Residents' fingers must stay out of a care robot's turning wheel hub. This part screens it from outside and comes off for a wheel change.

Datum: the axle; x forward, z up, seen from the side.

- Support: a flat metal tongue behind the part, backed by a solid block. Two M5 screws at x = -74 and -58, z = 125.
- The tongue's top is a fold at z = 177, from x = -144 to -28; above it the metal leans inward.
- Hub: six 25 mm holes on an 88 mm circle, turning. They lie in a face 134 mm across, 13.2 mm inside the tongue's outer face; the rim round it stands 3 mm proud.
- Wheel screw: its head ends 4.1 mm inside the tongue's outer face.
- Room: 35 mm outward from the tongue.

Load: a door frame catches the edge with 200 N, fore and aft, at axle height. The part must not swing loose. One shape for both sides. 80 a year.

The hub's holes reach 56.5 mm from the axle. A round end of 67 mm radius, centred 6 mm ahead, covers at least 61 mm all round. From it, two straight edges run up to the corners of the tongue's fold, so part and support read as one leg.

The plate alone doesn't keep fingers out. Some 10 mm stays open between the plate and the hub's rim, and at the rear the holes begin only 5 mm inside the plate's edge, so a slim finger would reach them. So each cover comes with a second piece that closes the holes themselves: a disc of 1 mm aluminium sheet, 130 mm outside and 38 mm inside, bonded to the hub's face with epoxy. The holes lie between 31.5 and 56.5 mm from the axle, and the disc covers from 19 to 65 mm. It lies 2 mm below the rim. Even bonded hard against one side of the rim, it clears the wheel screw's 32 mm washer, so the wheel comes off with its disc on. A finger behind the plate meets a closed face instead of turning holes. The program builds the disc as a piece of its own, `hub_disc`.

The cover stays flat. 4.76 mm plate of 6061-T6 is laser-cut, drilled, tumbled for soft edges and painted. The two screw holes are plugged for painting, as a coat of 0.1 mm would narrow them to 4.9 mm. A flat plate also fits either side when turned over.

The two screws are only 16 mm apart, while the knock comes 125 mm below them: 200 × 125/16 = 1,560 N on each. On a 5 mm screw in 4.76 mm plate that is a bearing pressure of 66 MPa, which 6061 stands.

Play matters more. In usual 5.5 mm holes the lower end, 192 mm below the screws, could shift 6 mm to each side before the screws bear. The holes are 5.1 mm, and it shifts 1.2 mm.

CAD program (build123d, mm):

```python
"""Wheel cover, drawn flat, and the disc that closes the hub behind it: x is forward and y is up. The origin lies on the floor, 100 below the axle."""

from functools import cache
from math import acos, atan2, cos, degrees, dist, radians, sin
from build123d import *

PLATE = 4.76
MOUNT_X = -101
POST_SPREAD = 35
WHEEL_D = 200
AXLE_Z = WHEEL_D / 2
FOOT_KNEE_Z = 277
FOOT_KNEE_X = (-144, -28)
FOOT_CENTRE = (6, AXLE_Z)
FOOT_R = 67
COVER_T = PLATE
HUB_DISC = (38, 130, 1)  # bore, outside, thickness
FOOT_X, FOOT_SCREW_Z, FOOT_SCREW_SPREAD, FOOT_SCREW_HOLE = MOUNT_X + POST_SPREAD, 225, 8, 5.1  # close holes: the screws take a knock in shear


def on_z(points, z, way=1):
    return [Location(Plane((x, y, z), x_dir=(1, 0, 0), z_dir=(0, 0, way))) for x, y in points]


def grid(xs, ys):
    return [(x, y) for x in xs for y in ys]


def pair(size, middle=0):
    return (middle - size / 2, middle + size / 2)


def polar(r, angle, centre=(0, 0)):
    return (centre[0] + r * cos(radians(angle)), centre[1] + r * sin(radians(angle)))


def tangent(point, centre, r, way):
    """Where a line from point touches a circle, on one side or the other."""
    return polar(r, degrees(atan2(point[1] - centre[1], point[0] - centre[0]) + way * acos(r / dist(point, centre))), centre)


FOOT_SCREWS = grid(pair(2 * FOOT_SCREW_SPREAD, FOOT_X), [FOOT_SCREW_Z])


def outline(points, radius=0, plane=Plane.XY):
    """A polygon; radius rounds all corners, or those that a {corner: radius} names."""
    with BuildSketch(plane) as sketch:
        Polygon(*points, align=None)
        for corner, r in (radius if isinstance(radius, dict) else dict.fromkeys(points, radius)).items():
            if r:
                fillet(sketch.vertices().sort_by_distance(Vector(corner))[0], r)
    return sketch.sketch


def half_section(points):
    """The section of a round piece about z, from (radius, z) points."""
    return outline(points, plane=Plane.XZ)


@cache
def hole_shape(*points):
    with BuildPart() as shape:
        revolve(half_section([(0, 0), *points]), Axis.Z)
    return shape.part


def hole(places, *points):
    shape = hole_shape(*points)
    with Locations(*places):
        add(shape, mode=Mode.SUBTRACT)


def drilled(places, d, depth):
    """A plain hole; a thread that goes right through is drawn so, at its major diameter."""
    hole(places, (d / 2, 0), (d / 2, -depth), (0, -depth))


FOOT_KNEES = [(x, FOOT_KNEE_Z) for x in FOOT_KNEE_X]
FOOT_TANGENTS = [tangent(knee, FOOT_CENTRE, FOOT_R, way) for knee, way in zip(FOOT_KNEES, (1, -1))]


@cache
def make_wheel_cover():
    with BuildPart() as cover:
        with BuildSketch():
            with BuildLine():
                Polyline(FOOT_TANGENTS[0], *FOOT_KNEES, FOOT_TANGENTS[1])
                ThreePointArc(FOOT_TANGENTS[1], polar(FOOT_R, -60, FOOT_CENTRE), FOOT_TANGENTS[0])
            make_face()
        extrude(amount=COVER_T, dir=(0, 0, 1))
        drilled(on_z(FOOT_SCREWS, COVER_T), FOOT_SCREW_HOLE, COVER_T)
    return cover.part


@cache
def make_hub_disc():
    """Bonded to the hub's face, it keeps fingers out of the turning holes."""
    bore, outside, thick = HUB_DISC
    with BuildPart() as disc:
        with BuildSketch():
            Circle(outside / 2)
            Circle(bore / 2, mode=Mode.SUBTRACT)
        extrude(amount=thick)
    return disc.part


hub_disc = make_hub_disc()  # a piece of its own, drawn about the axle
result = make_wheel_cover()
```
